Users plug in and switch the robot at one place on its rear wall, and this part holds the connectors there. Datum: the middle of the wall's opening.

- Wall: 3 mm plastic with an opening 106 x 23 mm, corners R4, and 3.4 mm screw holes at 58 mm to each side.
- One snap-in network coupler: cut-out 14.8 x 19.3 mm, made for sheet about 1.5 mm thick; its shoulders behind are 21.7 mm high.
- Three 16 mm push buttons (power, stop, wheel release), with ring nuts of 19.6 mm behind.
- One DC outlet: 8 mm thread, nut 13 mm across flats.
- All bodies and nuts must pass the opening, since the part is fitted complete from outside.
- Buttons are pushed hard in a hurry, and plugs are pulled.
- Black; 100 a year.

The network coupler cannot snap into a 3 mm wall, so the connectors get their own thin plate. Aluminium sheet of 1.52 mm suits the coupler's latch and is stiff enough with the wall behind its edge. Laser cutting makes every opening in one pass, with no tool to pay for; the plate is then tumbled and painted black.

At 126 x 28 mm it overlaps the opening by 2.5 mm above and below and by 10 mm at the ends. A push on a button therefore goes into the wall all round, not only into the two end screws.

The five units share 106 mm. Their middles are at -43 for the network, -21 for power, -1 for the outlet, 19 for stop and 42 for wheel release. The last ring nut then ends at 51.8, just inside the opening's edge at 53. Button holes are 16.3 mm, the outlet's 8.3 and the screws' 3.4. The corners are rounded to 8 mm.

CAD program (build123d, mm):

```python
"""Panel."""

from build123d import *

def pairs(*spots):
    """Each (x, y), left and right."""
    return [(side * x, y) for x, y in spots for side in (-1, 1)]


ALU = 1.52
CLEAR = {3: 3.4, 4: 4.5, 5: 5.5, 6: 6.6, 8: 9}
PANEL_W = 126
PANEL_H = 28
PANEL_R = 8
PANEL_SCREWS = pairs((58, 0))
SOCKET_X, POWER_X, JACK_X, STOP_X, RELEASE_X = -43, -21, -1, 19, 42
BUTTON_D, JACK_D, KEYSTONE = 16, 8, (14.8, 19.3)  # 16 mm panel buttons; keystone cut-out for RJ45, 0.583 x 0.760 inch


def holes(spots, d, z=0):
    """Upright through holes in the piece that is being built."""
    with Locations(*[(x, y, z) for x, y in spots]):
        Hole(d / 2)


with BuildPart() as panel:
    with BuildSketch():
        RectangleRounded(PANEL_W, PANEL_H, PANEL_R)
        with Locations((SOCKET_X, 0)):
            Rectangle(*KEYSTONE, mode=Mode.SUBTRACT)
    extrude(amount=ALU)
    holes([(x, 0) for x in (POWER_X, STOP_X, RELEASE_X)], BUTTON_D + 0.3)
    holes([(JACK_X, 0)], JACK_D + 0.3)
    holes(PANEL_SCREWS, CLEAR[3])

result = panel.part
```
